The job is the first reduction gear of a micro servo: a wheel driven 5:1 by the motor's pinion, with the next stage's 4:1 pinion on top. It spins on a fixed 1.0 mm steel pin at up to 3,600 rpm, and carries 4.7 N·mm at a hard stall.

From its underside, in mm:
- Motor pinion: nylon, 10 teeth, module 0.19, shift +0.5, 5.7 away, height −0.2 to 2.1.
- Next wheel: acetal, 44 teeth, module 0.2, shift −0.19, 5.6 away on the opposite side, height 1.1 to 2.15.
- It rests on a 2.2 mm pad at 0. Another gear on the same pin rests on it at 2.45.
- Side walls stand 5.05 from the pin.

Pressure angle is 20°. The air ranges from dry to damp, and nylon grows by about 0.7% in room air. Grease is provided. 100,000 a year.

The ratios set 50 teeth below and 11 above. Round a 1.03 mm bore the small pinion keeps only about 0.44 mm of wall, which nylon fills more surely than acetal. The torque is low enough for it.

Nylon's growth would close a normal mesh. The wheel is therefore moulded small, with a shift of −0.9 and a tip of 9.62 mm, and swells into mesh in room air. It also clears the side walls by 0.24 mm as moulded.

The wheel's face is 0.8 mm, which leaves 0.3 mm under the next wheel. The pinion takes the height to 2.45 mm, where the upper gear rests. Its tooth ends fall away from a 0.35 mm ring round the bore, so the two gears rub at a small radius.

Both sets of teeth and the bore form in one mould half and run true to each other. Three gates sit in a shallow relief under the wheel, where their scars touch nothing.

The part in build123d (millimetres):

```python
"""First gear."""

import math
from collections import namedtuple
from build123d import *

LEAD_IN = 0.15  # chamfer of bores and shaft ends
DECK_Z = 14.3  # the case's floor under the gears, above the servo's base; it cancels out of this gear's height
Teeth = namedtuple("Teeth", "module count shift tip_d foot_d")
WHEEL_1 = Teeth(0.19, 50, -0.9, 9.62, 8.98)
PINION_2 = Teeth(0.2, 11, 0.55, 2.8, 2.08)
PRESSURE_ANGLE = 20
FACE_1 = 0.8
FACE_2 = 1.05
THRUST_RING, END_BEVEL = 0.35, 0.1  # each gear bears on a ring round its bore, and the ends of its pinion's teeth fall away from it
RELIEF_INNER_D, RELIEF_OUTER_D = 3.4, 6.6  # the webs are relieved from below, and hold the gates' scars
RELIEF_1 = 0.2
DECK_GAP = 0.2
WHEEL_GAP = 0.3
RUNNING_PLAY = 0.03  # bores and seats are moulded on ground core pins
GEAR_1_Z = DECK_Z + DECK_GAP
GEAR_2_Z = GEAR_1_Z + FACE_1 + WHEEL_GAP
GEAR_3_Z = GEAR_2_Z + FACE_2 + WHEEL_GAP
PIN_D = 1.0


def polar(radius, degrees):
    return radius * math.cos(math.radians(degrees)), radius * math.sin(math.radians(degrees))


def level(height):
    return Plane.XY.offset(height)


def edges_at(builder, height):
    """The edges of a part that lie flat at one height."""
    return builder.edges().filter_by(lambda e: abs(e.bounding_box().min.Z - height) < 1e-4 and e.bounding_box().size.Z < 1e-4)


def rims_at(builder, height, diameter):
    """The circular edges of one diameter at one height."""
    return edges_at(builder, height).filter_by(GeomType.CIRCLE).filter_by(lambda e: abs(2 * e.radius - diameter) < 1e-3)


def gear_outline(teeth, gap_at):
    """Involute teeth, each gap one round that is tangent to both flanks; gap_at: the angle at which one gap is centred."""
    pressure = math.radians(PRESSURE_ANGLE)
    base_r, foot_r, tip_r = teeth.module * teeth.count / 2 * math.cos(pressure), teeth.foot_d / 2, teeth.tip_d / 2
    at_base = (math.pi / 2 - 2 * teeth.shift * math.tan(pressure)) / teeth.count - math.tan(pressure) + pressure
    radii = [foot_r + (tip_r - foot_r) * (k / 4) ** 2 for k in range(5)]
    rolls = [math.acos(base_r / radius) for radius in radii]
    with BuildSketch() as gap:
        with BuildLine():
            flank = Spline(*[polar(radius, math.degrees(at_base + math.tan(roll) - roll)) for radius, roll in zip(radii, rolls)],
                           tangents=[polar(1, math.degrees(at_base + math.tan(roll))) for roll in (rolls[0], rolls[-1])])
            mirror(flank, about=Plane.XZ)
            foot, tip = flank @ 0, flank @ 1
            TangentArc(foot, (foot.X, -foot.Y), tangent=-(flank % 0))
            Polyline(tip, (tip_r + teeth.module, 0), (tip.X, -tip.Y))
        make_face()
    with BuildSketch() as gear:
        Circle(tip_r)
        with PolarLocations(0, teeth.count, gap_at):
            add(gap.sketch, mode=Mode.SUBTRACT)
    return gear.sketch


def pinion_outline(teeth, mate_at):
    """A pinion with a tooth toward its wheel."""
    return gear_outline(teeth, mate_at + 180 / teeth.count)


wheel = WHEEL_1
wheel_mate_at = 180
face = FACE_1
relief = RELIEF_1
pinion = PINION_2
pinion_mate_at = 0
height = GEAR_3_Z - GEAR_1_Z
shaft_d = PIN_D

wheel_teeth, pinion_teeth = gear_outline(wheel, wheel_mate_at), pinion_outline(pinion, pinion_mate_at)
bore, beyond_tips = shaft_d + RUNNING_PLAY, pinion.tip_d / 2 + END_BEVEL
with BuildPart() as gear:
    extrude(wheel_teeth, amount=face)
    extrude(level(face) * pinion_teeth, amount=height - face)
    Hole(bore / 2)
    chamfer(rims_at(gear, 0, bore), LEAD_IN)
    # The teeth's ends fall away from the thrust ring
    with BuildSketch(Plane.XZ):
        Polygon((bore / 2 + THRUST_RING, height), (beyond_tips, height - END_BEVEL), (beyond_tips, height), align=None)
    revolve(mode=Mode.SUBTRACT)
    # Relieved web
    with BuildSketch():
        Circle(RELIEF_OUTER_D / 2)
        Circle(RELIEF_INNER_D / 2, mode=Mode.SUBTRACT)
    extrude(amount=relief, mode=Mode.SUBTRACT)
    fillet(edges_at(gear, relief), 0.75 * relief)

result = gear.part
```
